Sound has to reach a microphone on a circuit board from a 2.0 port in the lid above, without leaking into the housing, where motors run. The microphone is 3.5 × 2.65 and 1.0 high with its 0.5 sound hole in the middle of its top, the port is centred over it, and the lid's flat underside lies 1.4 above the board; the next microphone is 6.5 away along the long side. A camera has three such places, so 300,000 seals are needed a year, fitted by hand before the lid closes.

The seal must take up height errors and stay on the microphone while the lid comes down. Soft silicone does both, and compression moulding forms it in one piece, open at the bottom.

It is a cap, 4.9 × 4.05 outside. The pocket is 3.3 × 2.5, about 6% smaller than the microphone, so it grips without glue. The free height is 1.7 and the room is 1.4, so the lid squeezes it by 0.3 and seals round the port.

The roof is 0.5 thick over a gap of 0.4, so it is pressed on the microphone's top too, and sound can't spread sideways. A 1.3 hole links port and sound hole. It is smaller than the port and larger than the sound hole, so a small offset doesn't cover either. Neighbouring caps stay more than 1 apart, even when stretched over their microphones.

CAD program (FreeCAD, mm):

```python
"""Microphone boot."""

import FreeCAD as App
import Part
from FreeCAD import Vector

MIC = (3.5, 2.65, 1.0)
BOOT_WALL, BOOT_HIGH, BOOT_ROOF, BOOT_HOLE, BOOT_STRETCH = 0.7, 1.7, 0.5, 1.3, 1.06


def centred_box(length, width, height):
    """A box standing on the XY plane, centred on the Z axis."""
    return Part.makeBox(length, width, height, Vector(-length / 2, -width / 2, 0))


boot = centred_box(MIC[0] + 2 * BOOT_WALL, MIC[1] + 2 * BOOT_WALL, BOOT_HIGH)
upright = [e for e in boot.Edges if e.BoundBox.ZLength > BOOT_HIGH / 2]
boot = boot.makeFillet(BOOT_WALL, upright)
boot = boot.cut(centred_box(MIC[0] / BOOT_STRETCH, MIC[1] / BOOT_STRETCH, BOOT_HIGH - BOOT_ROOF))
boot = boot.cut(Part.makeCylinder(BOOT_HOLE / 2, BOOT_HIGH + 2, Vector(0, 0, -1)))

result = boot
Part.show(result)
```
